This part carries a porcelain fuse cutout for 15 kV lines on its crossarm bracket, and it is the earthed side of the insulation.

One end is cemented into a side cavity of the upright body. The cavity is 28 mm in bore. Its floor lies 14 mm beyond the body's axis, and the cement ends 39 mm from the axis on the pole side. The sheds reach 45 mm, and the part may reach 150 mm.

The other end lies on the bracket's flat seat under a 1/2 inch or M12 bolt. It must lean the body 20° ± 2°, top outward.

It holds up to 7 kg. At worst a stick pulls sideways with 200 N, 37 mm above the cavity's axis and 223 mm in front of the body's: 7.4 N·m of twist, and 52 N·m of bending at the cement's end. Fuse recoil acts upward 169 mm in front of the body's axis; its force is still to be measured.

It lives outdoors, -40 to +40 °C. We need 30,000 a year.

The insert has to grip cement at one end, lie flat on a bracket at the other, and set a 20° lean between them. A drop forging in S355 does this in one piece, without a weld in the load path. It is drilled, then galvanised against weather.

- **Cemented end:** flattened to 22 x 9 mm over 20 mm. A plain round end could turn in the cement under a sideways pull. The flat is also wider than the 17 mm round neck behind it, so it resists being drawn out. At least 3 mm of cement remains at its edges.
- **Bend:** it starts about 58 mm from the body's axis, 13 mm outside the sheds, so the neck is straight all through the cement.
- **Tang:** 30 x 9 mm, with a 14 mm hole that takes either bolt and leaves 8 mm of steel on each side.

Neck and tang have nearly equal sections, 227 and 253 mm², so the dies mostly reshape the bar. The forged edges are round, as forging and zinc prefer. Strength under recoil is to be tested.

The model, in build123d:

```python
"""Mounting insert."""

from math import cos, radians, sin
from build123d import *

def polar(length, angle, start=(0, 0)):
    return (start[0] + length * cos(radians(angle)), start[1] + length * sin(radians(angle)))


def walk(start, *legs):
    """The corners of a path whose legs are (length, angle)."""
    points = [start]
    for length, angle in legs:
        points.append(polar(length, angle, points[-1]))
    return points


ROD_BEND_R = 24
MOUNT_D, MOUNT_KNEE, MOUNT_RAMP = 17, -62, 10
MOUNT_START, PADDLE_L, PADDLE_W = 10, 20, 22  # a flat end keys the insert in its cement
TANG_ANGLE, TANG_L, TANG_FLAT, TANG_W, TANG_T, TANG_FILLET = 20, 54, 39, 30, 9, 4
TANG_HOLE, TANG_HOLE_IN = 14, 18  # for the 1/2 inch bolt of a NEMA bracket, ANSI C37.42
MOUNT_PATH = walk((MOUNT_START, 0), (MOUNT_START - MOUNT_KNEE, 180), (TANG_L, 180 + TANG_ANGLE))
TANG_PLANE = Plane(Pos(MOUNT_KNEE, 0, 0) * Rot(0, -TANG_ANGLE, 0) * Pos(TANG_HOLE_IN - TANG_L, 0, TANG_T / 2))


def end_planes(path):
    """The cross sections at both ends of a bent rod, each facing its knee."""
    start, knee, end = (Vector(x, 0, z) for x, z in path)
    return Plane(start, (0, 1, 0), knee - start), knee, Plane(end, (0, -1, 0), knee - end)


drilled = True

foot, knee, tip = end_planes(MOUNT_PATH)
necks = foot.offset(PADDLE_L + MOUNT_RAMP), tip.offset(TANG_FLAT + MOUNT_RAMP)
with BuildPart() as rod:
    with BuildLine():
        FilletPolyline(necks[0].origin, knee, necks[1].origin, radius=ROD_BEND_R)
    with BuildSketch(necks[0]):
        Circle(MOUNT_D / 2)
    sweep()
    for end, neck, length, width in zip((foot, tip), necks, (PADDLE_L, TANG_FLAT), (PADDLE_W, TANG_W)):
        with BuildSketch(neck):
            Circle(MOUNT_D / 2)
        with BuildSketch(end.offset(length)) as section:
            SlotOverall(width, TANG_T)
        loft()
        extrude(section.sketch, -length)
        fillet(rod.faces().sort_by_distance(end.origin)[0].edges(), TANG_FILLET)
    if drilled:
        with Locations(TANG_PLANE):
            Hole(TANG_HOLE / 2, TANG_T)

result = rod.part
```
